Each arm of a hexacopter folds by hand at a joint whose fixed half is wanted here, 720 a year for outdoor use; in flight it passes on 110 N of lift that acts 433 mm outboard of the hinge pin. From the pin's station on the arm's axis, with x outboard, a 35 mm tube comes from inboard and ends at x = −7, the moving half butts at x = 27, and a nut with a 45 x 3 mm stub trapezoidal thread, starting at x = 13, draws the halves together. A vertical 5.96 mm pin at y = −28, with 46.3 mm between head and clip, carries a knuckle 19.6 mm high over its washers that swings 112° clockwise, an M4 screw at (5, 31) carries a swinging clip whose legs are 28 mm apart, and a 13 mm cable conduit runs along the axis. The tube has holes for M3 screws at x = −50 and −21 on both sides and at x = −50 and −19 on top, and an 8.5 mm hole on top at x = −34, which a rubber plug shuts from outside through an 8 mm hole in the seat.

The butt face sees 110 N × 406 mm = 45 N m, which puts about 1 kN across the thread's diameter. I mill the seat from 7075 and turn its ring and thread.

The tube is bonded in a 35.2 mm socket, 52 mm deep, and six M3 screws back the bond. Outside, the socket is an octagon 40 mm across flats, which gives the screws flat seats and leaves 2.4 mm of wall. A lip with a 33 mm bore stops the tube and lets the conduit through.

The ring's bore is 37 mm, which leaves 2.75 mm under the thread's root. Both thread ends are chamfered to below the root, so that no thin fin is left to catch the nut.

Beside the tube, a block 46 mm high forms the fork, with 0.3 mm of play for the pin. Its 20 mm gap gives the washers 0.4 mm, and runs on through one side of the ring so that the knuckle's arm can swing out. A 28 mm lug on the other side takes the clip.

The part in build123d (millimetres):

```python
"""Inner seat."""

from math import radians, tan
from build123d import *

LEAD = 0.5  # lead-in chamfers
GLUE_PLAY = 0.2
TUBE_D = 35
HINGE_Y = -28
SEAT_X, SEAT_AF, SEAT_FLOOR = -59, 40, -7
SEAT_LIP, SEAT_BORE = (33, 7), 37  # bore and width of the lip that stops the tube; the ring's bore
BLOCK_X, FLANGE_X, RING_X, BUTT_X = -12.5, -1, 11, 27
BLOCK_H, BLOCK_Y, FORK_GAP, FORK_BACK = 46, -36, 20, -8.5
SEAT_SCREWS, SEAT_TOP_SCREWS, PLUG_X, PLUG_D = (-50, -21), (-50, -19), -34, 8
THREAD_D = 45
THREAD_PITCH = 3
THREAD_DEPTH = 1.25
THREAD_TIP, THREAD_ANGLE, THREAD_RELIEF, THREAD_CHAMFER = 1.2, 30, (42, 4.5), 1.4
PIN_D = 6
SLEEVE_X = 13
CLIP_AT = (5, 31)
CLIP_LUG_R = 6
CLIP_LUG_H = 28
BASE = (Align.CENTER, Align.CENTER, Align.MIN)
HANG = (Align.CENTER, Align.CENTER, Align.MAX)
CUT = Mode.SUBTRACT


def outline(points, plane=Plane.XY):
    """A sketch through (x, y) or (x, y, corner radius) points."""
    with BuildSketch(plane) as sketch:
        with BuildLine():
            Polyline([p[:2] for p in points], close=True)
        make_face()
        for x, y, radius in (p for p in points if len(p) == 3):
            fillet(sketch.vertices().sort_by_distance((x, y, 0))[0], radius)
    return sketch.sketch


def spun(points):
    """The half section of a round piece, from (radius, z) points."""
    return outline(points, Plane.XZ)


def facing(origin, normal):
    return Location(Plane(origin, z_dir=normal))


def socket_bore(d, depth):
    """A flat-bottomed bore from z = 0 down, with its lead-in."""
    with BuildPart() as p:
        revolve(spun([(0, 0), (d / 2 + LEAD, 0), (d / 2, -LEAD), (d / 2, -depth), (0, -depth)]), Axis.Z)
    return p.part


SEAT_HOLES = [(x, a) for a in (90, -90) for x in SEAT_SCREWS] + [(x, 0) for x in SEAT_TOP_SCREWS]


def radial(x, angle, r=0):
    """A place on a tube along x, whose z points outward."""
    return Rot(-angle, 0, 0) * Pos(x, 0, r)


THREAD_ROOT_D = THREAD_D - 2 * THREAD_DEPTH


def thread_turns(root_d, crest_d, start, turns):
    """The lock thread's groove about z, turn by turn; its middle leaves +x at z = start."""
    root, open_ = root_d / 2, root_d / 2 + 1.2 * (crest_d - root_d) / 2
    wide = THREAD_TIP / 2 + abs(open_ - root) * tan(radians(THREAD_ANGLE / 2))
    with BuildPart() as p:
        with BuildLine() as path:
            Helix(THREAD_PITCH, THREAD_PITCH, root)
        sweep(spun([(root, -THREAD_TIP / 2), (open_, -wide), (open_, wide), (root, THREAD_TIP / 2)]), path.line, is_frenet=True)
    return [Pos(0, 0, start + THREAD_PITCH * i) * p.part for i in range(turns)]


half, lug, ring_r, relief_r = BLOCK_H / 2, CLIP_LUG_H / 2, THREAD_D / 2, THREAD_RELIEF[0] / 2
lug_end, thread_x = CLIP_AT[1] + CLIP_LUG_R, RING_X + THREAD_RELIEF[1]
with BuildPart() as p:
    # flange, with the hinge block on one side and the clip's lug on the other
    upper = [(lug_end, lug), (half, lug, 6), (lug, half), (BLOCK_Y, half)]
    extrude(outline(upper + [(y, -z, *r) for y, z, *r in reversed(upper)], Plane.YZ.offset(BLOCK_X)), RING_X - BLOCK_X, dir=(1, 0, 0))
    plan = [(BLOCK_X, BLOCK_Y, 4), (RING_X, BLOCK_Y, 7), (RING_X, lug_end, CLIP_LUG_R - 0.1), (FLANGE_X, lug_end, CLIP_LUG_R - 0.1),
            (FLANGE_X, SEAT_AF / 2, 5.5), (BLOCK_X, SEAT_AF / 2)]
    extrude(outline(plan), half, both=True, mode=Mode.INTERSECT)
    for side in (1, -1):
        step = [(BLOCK_X - 5, HINGE_Y + 9), (FLANGE_X, HINGE_Y + 9, 5.5), (FLANGE_X, lug_end), (BLOCK_X - 5, lug_end)]
        extrude(outline(step, Plane.XY.offset(side * SEAT_AF / 2)), 5, dir=(0, 0, side), mode=CUT)
    # tube socket, and the ring, whose thread is chamfered to below its root at both ends
    with BuildSketch(Plane.YZ.offset(SEAT_X)):
        RegularPolygon(SEAT_AF / 2, 8, major_radius=False, rotation=22.5)
    extrude(amount=BLOCK_X - SEAT_X)
    revolve(outline([(RING_X, 0), (RING_X, relief_r), (thread_x, relief_r), (thread_x + ring_r - relief_r, ring_r), (BUTT_X - THREAD_CHAMFER, ring_r),
                     (BUTT_X, ring_r - THREAD_CHAMFER), (BUTT_X, 0)]), Axis.X)
    for turn in thread_turns(THREAD_ROOT_D, THREAD_D, SLEEVE_X, 5):
        add(Rot(0, 90, 0) * turn, mode=CUT)
    with Locations(facing((SEAT_X, 0, 0), (-1, 0, 0))):
        add(socket_bore(TUBE_D + GLUE_PLAY, SEAT_FLOOR - SEAT_X), mode=CUT)
    with Locations(facing((BUTT_X, 0, 0), (1, 0, 0))):
        add(socket_bore(SEAT_BORE, BUTT_X - SEAT_FLOOR - SEAT_LIP[1]), mode=CUT)
        Cylinder(SEAT_LIP[0] / 2, BUTT_X - SEAT_FLOOR, align=HANG, mode=CUT)
    # the fork, which runs on through the ring as the tongue's groove
    with Locations((FORK_BACK, 0, 0)):
        Box(50, 50, FORK_GAP, align=(Align.MIN, Align.MAX, Align.CENTER), mode=CUT)
    with Locations(Rot(0, 0, 0), Rot(0, 180, 0)), Locations((0, HINGE_Y, half)):
        add(socket_bore(PIN_D, half), mode=CUT)
    with Locations(CLIP_AT):
        Hole(2)
    with Locations([radial(x, a) for x, a in SEAT_HOLES]):
        Cylinder(1.5, SEAT_AF / 2, align=BASE, mode=CUT)
    with Locations(radial(PLUG_X, 0)):
        Cylinder(PLUG_D / 2, SEAT_AF / 2, align=BASE, mode=CUT)

result = p.part
```
